In a quadcopter's nose, one part has to hold the control antenna and its receiver, and close the gap under the camera. Measure in mm: y aft from the motors' centre, z from the deck's top face.

- It stands on the deck, whose front edge is at y = -156.4. Two 2.2 tapping screws, 9.5 long, come up through the 3 mm deck at x = ±7.8, y = -139.
- Side plates stand 23 apart and are 6.5 thick. They are slid on sideways afterwards. Each has an opening from y = -177 to -161.6 and z = -3.9 to 6.5.
- T antenna: a 3.2 mm sleeve lying across the craft at y = -164.8, z = -0.9, with a 1.1 mm feed cable at its middle. It enters from the left.
- Receiver: 18 x 12 x 3.5, centred at y = -149.
- The side plates' lower edges run from (-192.8, 9.8) to (-167.5, -10.5). Close the space between them, but let air in.
- The camera tilts between the side plates, from level to 35° up, about an axis at y = -178.5, z = 17.5. Its underside is 12.5 from that axis. Its lens, 16 across, is centred 2.75 below the axis when level and reaches 11.2 ahead of it.
- Keep metal away from the antenna. 1,500 a year.

A cross tube, a flat shelf and a sloping louvred panel in one piece would need several slides in a mould. Powder-printed PA12 needs none, and it doesn't disturb the antenna.

The tube is 5.3 outside and 3.5 inside, 0.15 of play round the sleeve. It reaches 21 to each side, 3 beyond the side plates' outer faces, so the antenna never touches aluminium. A 1.5 slit along the left half lets the feed cable slide in with the antenna, and a notch leads it back to the receiver. The antenna could slide out the same way, so a dab of silicone adhesive fixes its sleeve in the tube.

The receiver sticks to a 1.6 shelf on the deck. Behind it stand two bosses, 7.5 high, which take the 6.5 of screw that comes through the deck.

The body is 22.2 wide, 0.4 clear of each side plate. Its chin is 1.2 thick and follows their lower edges, set in by 0.5. It starts 8.5 from their tips, to clear the camera by at least 0.8 at every tilt; the camera itself fills most of the space above. It ends 4.4 short of their lower ends, where a wall rises to the tube, so that what stays open there leads under the deck and not into the nose. Swept slots, 1.4 wide, let air in and keep out larger debris.

The model, in build123d:

```python
"""Antenna holder. Stands on the deck at z = 0; the receiver lies on its shelf, and its louvred chin closes the nose under the camera.
The Z_ constants and the heights in CHEEK_TIP and DIPOLE_AT count from the frame's underside, 13.5 below the deck's top face. The cheeks are the side plates."""

import math
from build123d import *

PLATE_T = 3
ARM_T = 7.5
Z_ARM = PLATE_T
Z_DECK = Z_ARM + ARM_T
Z_FLOOR = Z_DECK + PLATE_T
TAPPING_PILOT = 1.8
BELLY_NOSE = -167.5
CHEEK_IN = 11.5
CHEEK_TIP = (-192.8, 23.3)
DIPOLE_AT = (-164.8, 12.6)
DIPOLE_SLEEVE = 3.2
DIPOLE_TUBE, FEED_SLIT, PRINT_PLAY = 5.3, 1.5, 0.15  # the feed cable slides in along the slit; play on each side
HOLDER_T, HOLDER_BOSS, HOLDER_REACH = 1.6, (5.4, 7.5), 21
CHIN, CHIN_INSET, CHIN_T = (8.5, 28), 0.5, 1.2  # along the cheeks' lower edge, from their tips
CHIN_SLOTS, CHIN_SLOT_END, CHIN_SWEEP, CHIN_SLOT_W = [(1.6, 11), (1.6, 15), (1.6, 18.2), (6, 23.8)], 9, 30, 1.4  # inner ends of the louvres
NOSE_HOLDER_SCREW = (7.8, -139)
UP = (Align.CENTER, Align.CENTER, Align.MIN)
OUTER_FIRST = (1, -1)


def rounded(corners):
    """A face through corners (x, y, radius)."""
    with BuildSketch() as face:
        Polygon(*[c[:2] for c in corners], align=None)
        for x, y, radius in corners:
            if radius:
                fillet(face.vertices().sort_by_distance((x, y, 0))[0], radius)
    return face.sketch


def both(points):
    """Left-hand points and their twins on the right."""
    return [(side * x, *rest) for x, *rest in points for side in OUTER_FIRST if side > 0 or x]


def whole(half):
    """The corners of a symmetric outline from those of its left half."""
    return [*half, *((-x, *rest) for x, *rest in reversed(half))]


def heading(a, b):
    return math.degrees(math.atan2(b[1] - a[1], b[0] - a[0]))


def step(origin, angle, along, across=0.0):
    c, s = math.cos(math.radians(angle)), math.sin(math.radians(angle))
    return origin[0] + along * c - across * s, origin[1] + along * s + across * c


def stroke(a, b, width):
    with BuildSketch() as line:
        with Locations(((a[0] + b[0]) / 2, (a[1] + b[1]) / 2)):
            SlotCenterToCenter(math.dist(a, b), width, rotation=heading(a, b))
    return line.sketch


def holder_bosses(places):
    with BuildPart() as bosses:
        with Locations(*places):
            Cylinder(HOLDER_BOSS[0] / 2, HOLDER_BOSS[1], align=UP)
    return bosses.part


y, z = DIPOLE_AT[0], DIPOLE_AT[1] - Z_FLOOR
rear, half = NOSE_HOLDER_SCREW[1] + 3.5, CHEEK_IN - 0.4
slope = heading(CHEEK_TIP, (BELLY_NOSE, Z_ARM))
chin = Plane(Location((0, *step((CHEEK_TIP[0], CHEEK_TIP[1] - Z_FLOOR), slope, 0, CHIN_INSET)), (slope, 0, 0)))
with BuildSketch() as louvres:
    for inner in CHIN_SLOTS:
        add(stroke(inner, step(inner, CHIN_SWEEP, (CHIN_SLOT_END - inner[0]) / math.cos(math.radians(CHIN_SWEEP))), CHIN_SLOT_W))
    mirror(about=Plane.YZ)
with BuildPart() as holder:
    with BuildSketch(chin):
        with Locations((0, sum(CHIN) / 2)):
            Rectangle(2 * half, CHIN[1] - CHIN[0])
        add(louvres.sketch, mode=Mode.SUBTRACT)
    extrude(amount=CHIN_T)
    with Locations(chin.location * Pos(0, CHIN[1] - HOLDER_T / 2)):
        Box(2 * half, HOLDER_T, 8, align=UP)
    with BuildSketch():
        add(rounded(whole([(half, y, 0), (half, rear, 3)])))
    extrude(amount=HOLDER_T)
    with BuildSketch(Plane.YZ):
        add(rounded([(y - 2.7, z - 2.7, 2), (y + 5, z - 2.7, 1), (y + 5, z + 5.5, 1), (y - 2.7, z + 5.5, 1)]))
    extrude(amount=half, both=True)
    with Locations(Location((0, y, z), (0, 90, 0))):
        Cylinder(DIPOLE_TUBE / 2, 2 * HOLDER_REACH)
        Hole(DIPOLE_SLEEVE / 2 + PRINT_PLAY)
    with Locations((0, y, z)):
        Box(HOLDER_REACH, FEED_SLIT, 7, align=(Align.MIN, Align.CENTER, Align.MIN), mode=Mode.SUBTRACT)
    with Locations((0, y + 3, z + 3.5)):
        Box(3, 7, 7, mode=Mode.SUBTRACT)  # way for the feed cable
    add(holder_bosses(both([NOSE_HOLDER_SCREW])))
    with Locations(*both([NOSE_HOLDER_SCREW])):
        Hole(TAPPING_PILOT / 2)

result = holder.part
```
